This plate is the floor of an indoor robot's welded chassis; 100 a year. Datum: middle of the drive axle, x rearward; sizes in mm.
- Welded above: 30 square posts at x −260, −175, 40, y ±158, and on them a deck, 190 above the plate. Below: a tube across x −260, and a bar over x 95–275, y ±105.
- Drive wheels, 170 × 50, rise through it at y ±220. Its underside lies 55 above their axle; they rock up to 8 higher, and then stand 4.5 further back.
- Each swing bracket pushes up with 1 kN through M6 screws at x 68, 92, y ±156, ±184.
- A 25 kg battery covers x −262 to 48, y ±130. Its clamps need M6 threads at (66, ±20), (−280, ±20), (−75, ±148), (−35, ±148).
- M5 threads: (±140, ±264), (292, ±45).
- M4 threads: (114, ±180), (286, ±180), (118, −92), (282, −92), (261, 37), (261, 171), (139, 55), (139, 169).
- 22 cable holes: (72, ±120).
- Covers inside: y ±287, x −347 and 349; their middle seams need backing.

Many things screw or weld to this one plate, so I want threads in the plate itself and no loose nuts. Steel S235, 8 mm thick, welds to posts and tube and gives an M6 eight turns of thread. It is laser-cut. The threads follow after welding, so that heat does not pull them out of place, but before the deck goes onto the posts. The tube lies under the M6 at (−280, ±20), and the bar under the M4 at (118, −92), (261, 37) and (139, 55). These five are drilled on from above, through the tube's wall and 4 deep into the bar, so that the tap can run past the plate.

The main outline is 620 × 480. Notches 156 long reach in to y ±192, which leaves 3 beside each wheel. Small ears carry the M5 threads out at y ±264, so the rest of the plate can stay narrower. A tongue 120 wide at each end stops about 3 short of the covers and backs their seam.

The swing brackets' screws lie close to the posts at x 40, so their load soon passes into the frame. Under the battery, an opening of 190 × 170 takes out 2 kg and leaves a rim at least 40 wide for it to stand on.

The part in build123d (millimetres):

```python
"""Floor plate. z = 0 is the ground, 85 below the drive axle."""

import math
from build123d import *

def both(size, middle=0):
    return (middle - size, middle + size)


PITCH = {2.5: 0.45, 3: 0.5, 4: 0.7, 5: 0.8, 6: 1, 8: 1.25, 10: 1.5, 20: 1.5, 22: 1.5, 118: 1}
CLEARANCE = {2.5: 2.9, 3: 3.4, 4: 4.5, 5: 5.5, 6: 6.6, 8: 9, 10: 11}
WALL = 3
BASE_W = 580
FLOOR_Z, FLOOR_T, FLOOR_L, FLOOR_W = 140, 8, 620, 480
TONGUE_W = 120
FLOOR_TONGUES = (-344, 346)
FLOOR_TOP = FLOOR_Z + FLOOR_T
BLOCK_Y = BASE_W / 2 - WALL - 23
SKIRT_BLOCK_X = (-140, 140)
WHEEL_W = 50
TRACK = 440
SWING_Y = 170
CLEVIS_SCREWS = (68, 92)
BATTERY, BATTERY_X = (310, 260, 184), -107
CLAMP_FOOT = 28
CLAMP_T = 2
BOX_X = 200
BOX_POSTS = (both(86), both(180))
DOCK_SCREWS = (292, 45)
MOTOR_WAY = (72, 120)
COMPUTER, SAFETY_CONTROLLER, SWITCH = (150, 130, 55), (120, 70, 60), (100, 70, 30)
IN_BOX = {"Computer": (COMPUTER, [(0, -92)]), "Safety controller": (SAFETY_CONTROLLER, [(61, 104, 90)]), "Network switch": (SWITCH, [(-61, 112, 90)])}
GROMMET_D = 22
EAR = 7


def sin(degrees):
    return math.sin(math.radians(degrees))


def tan(degrees):
    return math.tan(math.radians(degrees))


def outline(corners):
    """A face through corners (x, y), (x, y, radius) or (x, y, -chamfer)."""
    points, edges, ends = [Vector(*c[:2]) for c in corners], [], []
    for k, corner in enumerate(corners):
        at, size = points[k], corner[2] if len(corner) > 2 else 0
        back, on = (points[k - 1] - at).normalized(), (points[(k + 1) % len(points)] - at).normalized()
        half = back.get_angle(on) / 2
        reach = size / tan(half) if size > 0 else -size
        start, end = at + back * reach, at + on * reach
        if size > 0:
            edges.append(Edge.make_three_point_arc(start, at + (back + on).normalized() * (size / sin(half) - size), end))
        elif size < 0:
            edges.append(Edge.make_line(start, end))
        ends.append((start, end))
    edges += [Edge.make_line(a[1], b[0]) for a, b in zip(ends, ends[1:] + ends[:1]) if (a[1] - b[0]).length > 1e-6]
    face = Face(Wire(edges))
    return face if face.normal_at().Z > 0 else Face(Wire(edges[::-1])) if Face(Wire(edges[::-1])).normal_at().Z > 0 else -face


def spun(corners):
    """The solid that an outline (radius, z) sweeps round the z axis."""
    return Solid.revolve(Plane.XZ * outline(corners), 360, Axis.Z)


def ring(bore, outside, z0, z1):
    return spun([(bore / 2, z0), (outside / 2, z0), (outside / 2, z1), (bore / 2, z1)])


def hole(d, depth):
    add(ring(0, d, -depth, 0.1), mode=Mode.SUBTRACT)


def clear(thread, depth):
    hole(CLEARANCE[thread], depth)


def tapped(thread, depth, through=False, pitches=3):
    """A blind one is drilled so many pitches deeper than its thread."""
    hole(thread, depth)
    if not through:
        hole(thread - PITCH[thread], depth + pitches * PITCH[thread])


def grid(xs, ys, z=0):
    return [Pos(x, y, z) for x in xs for y in ys]


def unit_place(x, y, turn=0):
    return Pos(x, y, 0) * Rot(0, 0, turn)


def unit_screws(size, z=0):
    return grid(both(size[0] / 2 + EAR), [0], z)


def units_screws(units, z):
    return [unit_place(*spot) * at for size, spots in units.values() for spot in spots for at in unit_screws(size, z)]


def block_screws(xs, z):
    return grid(xs, both(BLOCK_Y), z)


def clamp_places():
    """Each clamp's origin is where the battery's side meets the floor; its foot points along +x."""
    length, width, _ = BATTERY
    return [Pos(BATTERY_X + length / 2, 0, FLOOR_TOP), Pos(BATTERY_X - length / 2, 0, FLOOR_TOP) * Rot(0, 0, 180),
            Pos(-55, width / 2, FLOOR_TOP) * Rot(0, 0, 90), Pos(-55, -width / 2, FLOOR_TOP) * Rot(0, 0, -90)]


def clamp_screws():
    return grid([CLAMP_FOOT - 10], both(20), CLAMP_T)


def clevis_screws(y, z):
    return grid(CLEVIS_SCREWS, both(14, y), z)


def box_screws():
    return [Pos(BOX_X, 0, FLOOR_TOP) * at for at in units_screws(IN_BOX, 0) + grid(*BOX_POSTS)]


x, y, ear, notch = FLOOR_L / 2, FLOOR_W / 2, BLOCK_Y + 12, (TRACK - WHEEL_W) / 2 - 3
(front, rear), t = FLOOR_TONGUES, TONGUE_W / 2
half = [(front, -t, 8), (-x, -t - 20, 8), (-x, -y, 30), (-162, -y, 6), (-162, -ear, 8), (-118, -ear, 8), (-118, -y, 6), (-78, -y, 6), (-78, -notch, 6),
        (78, -notch, 6), (78, -y, 6), (118, -y, 6), (118, -ear, 8), (162, -ear, 8), (162, -y, 6), (x, -y, 30), (x, -t - 20, 8), (rear, -t, 8)]
with BuildPart() as plate:
    with BuildSketch(Plane.XY.offset(FLOOR_Z)):
        add(outline(half + [(a, -b, r) for a, b, r in half[::-1]]))
        with Locations((BATTERY_X - 20, 0)):
            RectangleRounded(190, 170, 20, mode=Mode.SUBTRACT)
        with Locations(*grid([MOTOR_WAY[0]], both(MOTOR_WAY[1]))):
            Circle(GROMMET_D / 2, mode=Mode.SUBTRACT)
    extrude(amount=FLOOR_T)
    with Locations(*[at for y in both(SWING_Y) for at in clevis_screws(y, FLOOR_TOP)]):
        clear(6, FLOOR_T)
    with Locations(*[at * spot * Pos(0, 0, -CLAMP_T) for at in clamp_places() for spot in clamp_screws()]):
        tapped(6, FLOOR_T, through=True)
    with Locations(*block_screws(SKIRT_BLOCK_X, FLOOR_TOP), *grid([DOCK_SCREWS[0]], both(DOCK_SCREWS[1]), FLOOR_TOP)):
        tapped(5, FLOOR_T, through=True)
    with Locations(*box_screws()):
        tapped(4, FLOOR_T, through=True)

result = plate.part
```
